- Keeps a sliding torch cable off two motors and their leads inside a robot's forearm.
- Cable: 18 mm, rubber-covered. It slides by up to some 25 mm and turns as the wrist moves.
- Datum: the rear face of a rubber wiper at the front end, which the guide meets.
- Front hold: a rubber grommet, 21.6 mm bore, from 0 to 9 mm behind the datum.
- Rear hold: a rubber clamp, 21.6 mm bore, from 198 to 206 mm behind it.
- No lubricant can be renewed here.
- Yearly need: 300.

A rubber-covered cable has to slide dry for years, which points to PTFE. A stock tube sawn to length does the job, with nothing to machine.

The 20 mm bore leaves 1 mm all round the 18 mm cable, so it can slide and turn without being gripped. The outside is 22 mm. Both rubber holds are 0.4 mm smaller and grip the tube without screws.

The tube is 221 mm long. It starts at the wiper, passes both holds and stands 15 mm out behind the rear clamp, so the cable doesn't rub on the clamp's edge. It rubs on the tube's own bore edges instead, as it comes in at a slant at the rear and bends up toward the wrist just in front of the wiper. Left as sawn, these edges would scuff the rubber, so before the tube is fitted the saw's burrs come off and both bore edges are broken by 0.5 mm with a deburring knife. A 1 mm wall is enough, as it only parts the cable from its neighbours.

The part in FreeCAD (millimetres):

```python
"""Fork guide, along x. The brief's datum, the wiper's rear face, is at x = 911; behind it is toward -x."""

import FreeCAD as App
import Part
from FreeCAD import Vector

FORK_GAP_X = 948
TORCH_WAY = (-12, 32)  # z and diameter of the torch cable's way out of the fork
TORCH_FUNNEL = [(910, TORCH_WAY[0], 41), (FORK_GAP_X + 3, TORCH_WAY[0] + 6, 54)]  # x, z and diameter, at its floor and at its mouth
FUNNEL_X = TORCH_FUNNEL[0][0]
FORK_GUIDE, FORK_GUIDE_X = (22, 20), (690, FUNNEL_X + 1)
BORE_EDGE = 0.5  # broken at both ends, where the cable rubs
size = FORK_GUIDE
ends = FORK_GUIDE_X

start = Vector(ends[0], 0, 0)
length = ends[1] - ends[0]
outside = Part.makeCylinder(size[0] / 2, length, start, Vector(1, 0, 0))
bore = Part.makeCylinder(size[1] / 2, length, start, Vector(1, 0, 0))
tube = outside.cut(bore)

bore_edges = [e for e in tube.Edges
              if isinstance(e.Curve, Part.Circle) and abs(e.Curve.Radius - size[1] / 2) < 1e-6]
result = tube.makeChamfer(BORE_EDGE, bore_edges)
Part.show(result)
```
